Heights are from the ground, other positions from the robot's centre.

- Job: closes the rear of a misting robot's cabinet, round both corners.
- Inner outline: 418 mm wide, rear face 219 mm back, corners cut at 45 degrees by 44 mm. The side panels end 149.5 mm back.
- Height: covers 260 to 884 mm, with 1 mm seams to the skirt below and the side panels, and 0.5 mm to the deck above, whose rim is at 884 mm.
- Frame: uprights inside both flanks, with M4 threads 157.5 mm back at 300, 570 and 840 mm.
- Door: 264 × 382 mm, centred at 467 mm, flush, with 2 mm of gap. Its hinges and its stop sit on two steel strips, 360 mm high, that are spot-welded behind the panel, one on each side of the opening.
- Behind the panel's foot, the floor's upturned edge has M3 threads 120 mm to each side at 267 mm.
- Loudspeaker: 78 mm, centred at 824 mm, on four M4 studs in a 68 mm square that are welded to the back of the panel.
- A sensor with M18 thread in the middle of each cut corner, at 741 mm.
- Wiped with disinfectant, knocked in vans.
- 120 a year.

One folded sheet round both corners gives a stiff cover with upright seams only at the flanks. I use 1.2 mm DC01, laser-cut, bent four times by 45 degrees with 1.5 mm inside radius, and powder-coated. It is 623 mm high, which leaves half of the 1 mm seam at the bottom and the whole 0.5 mm seam at the top.

The door's opening is 268 × 386 mm. It leaves only about 30 mm of flat sheet at each side, which the welded strips stiffen, and an edge of 13.5 mm below. That edge would bend when someone leans on it, so two M3 screws tie it to the floor's upturned edge.

Six 5.2 mm holes in the flanks take the M4 screws, with play for frame and coating.

For the loudspeaker I cut three rings of slots, 76 mm across, with eight webs of 3.5 mm that hold the rings together. The corner sensors sit in 18.5 mm holes.

The model, in build123d:

```python
"""Rear panel. z = 0 is its lower edge, 260.5 mm above the ground; the robot's rear is at -y."""

from build123d import *

BODY_W, BODY_D, CORNER = 418, 438, 44
SIDE_X, END_Y = BODY_W / 2, BODY_D / 2
PANEL_T, SKIRT_T, SKIN_BEND = 1.2, 1.5, 1.5
SEAM = 1
FLOOR_Z = 260
CABINET_TOP = 884
PANEL_Z = FLOOR_Z + SEAM / 2
PANEL_H = CABINET_TOP - FLOOR_Z - SEAM
CLEAR, COVER_HOLE = {3: 3.4, 4: 4.5, 5: 5.5, 6: 6.6}, 5.2
CHASSIS_T = 5
TUBE_Y = 150
PANEL_SCREW_Z, PANEL_SCREW_Y = (300, 570, 840), 7.5
DOOR_W = 264
DOOR_H = 382
DOOR_Z = 467
DOOR_GAP = 2
SKIN_Y = -END_Y - PANEL_T
SILL_SCREWS = [(-120, FLOOR_Z + 7), (120, FLOOR_Z + 7)]
GRILLE_Z, GRILLE_RINGS, GRILLE_SPOKES, GRILLE_WEB = 824, ((8, 15), (20, 27), (33, 38)), 8, 3.5
SONAR_Z = 741
SONAR_THREAD = 18
SONAR_HOLE = SONAR_THREAD + 0.5
HIGH = (Align.CENTER, Align.CENTER, Align.MAX)
SIDES = (-1, 1)


def facing(origin, normal):
    """A plane on an upright wall: local y is up and local z is the normal."""
    return Plane(origin, x_dir=Vector(0, 0, 1).cross(Vector(normal)), z_dir=normal)


def folded(path, t, r=None):
    """The section of a folded sheet: path runs along one face, with the metal on its left; r is the inside radius."""
    r = r or t
    near = [Vector(p) for p in path]
    ways = [(b - a).normalized() for a, b in zip(near, near[1:])]
    left = [Vector(-w.Y, w.X) for w in ways]
    mitres = [left[0], *((a + b) / (1 + a.dot(b)) for a, b in zip(left, left[1:])), left[-1]]
    far = [p + m * t for p, m in zip(near, mitres)]
    with BuildSketch() as section:
        Polygon(*near, *far[::-1], align=None)
        for k in range(1, len(near) - 1):
            outside, inside = (near[k], far[k]) if ways[k - 1].cross(ways[k]).Z > 0 else (far[k], near[k])
            fillet(section.vertices().sort_by_distance(outside)[0], r + t)
            fillet(section.vertices().sort_by_distance(inside)[0], r)
    return section.sketch


def holes(plane, points, d, depth):
    """Cuts holes into the piece that is being built, from the plane against its normal."""
    with Locations(plane), Locations(*points):
        Cylinder(d / 2, depth, align=HIGH, mode=Mode.SUBTRACT)


def wrap(sign, seam_y):
    """The inner face of a cover round the rear (-1) or the front (1), from seam to seam."""
    half = [(SIDE_X, seam_y), (SIDE_X, sign * (END_Y - CORNER)), (SIDE_X - CORNER, sign * END_Y)]
    return [(-sign * x, y) for x, y in half] + [(sign * x, y) for x, y in half[::-1]]


def side_holes(points, d, reach=SIDE_X + SKIRT_T, depth=CHASSIS_T + SKIRT_T):
    """Cuts holes at (y, z) through both sides of the piece that is being built."""
    for s in SIDES:
        holes(facing((s * reach, 0, 0), (s, 0, 0)), [(s * y, z) for y, z in points], d, depth)


def corner_plane(sx, sy, z, t=PANEL_T):
    """The middle of a chamfer's outer face."""
    normal = Vector(sx, sy, 0).normalized()
    return facing(Vector(sx * (SIDE_X - CORNER / 2), sy * (END_Y - CORNER / 2), z) + normal * t, normal)


def end_panel(sign):
    """The folded blank of the rear or front panel, with its side screws and corner sonars."""
    with BuildPart() as panel:
        extrude(folded(wrap(sign, sign * (TUBE_Y + SEAM / 2)), PANEL_T, SKIN_BEND), PANEL_H)
        side_holes([(sign * (TUBE_Y + PANEL_SCREW_Y), z - PANEL_Z) for z in PANEL_SCREW_Z], COVER_HOLE)
        for s in SIDES:
            holes(corner_plane(s, sign, SONAR_Z - PANEL_Z), [(0, 0)], SONAR_HOLE, PANEL_T)
    return panel.part


def grille():
    with BuildSketch() as slots:
        for inner, outer in GRILLE_RINGS[::-1]:
            Circle(outer)
            Circle(inner, mode=Mode.SUBTRACT)
        for k in range(GRILLE_SPOKES // 2):
            Rectangle(2 * GRILLE_RINGS[-1][1] + 2, GRILLE_WEB, rotation=k * 360 / GRILLE_SPOKES, mode=Mode.SUBTRACT)
    return slots.sketch


face = facing((0, SKIN_Y, -PANEL_Z), (0, -1, 0))
with BuildPart() as panel:
    add(end_panel(-1))
    with BuildSketch(face):
        with Locations((0, DOOR_Z)):
            RectangleRounded(DOOR_W + 2 * DOOR_GAP, DOOR_H + 2 * DOOR_GAP, 2)
        with Locations((0, GRILLE_Z)):
            add(grille())
    extrude(amount=-PANEL_T, mode=Mode.SUBTRACT)
    holes(face, SILL_SCREWS, CLEAR[3], PANEL_T)

result = panel.part
```
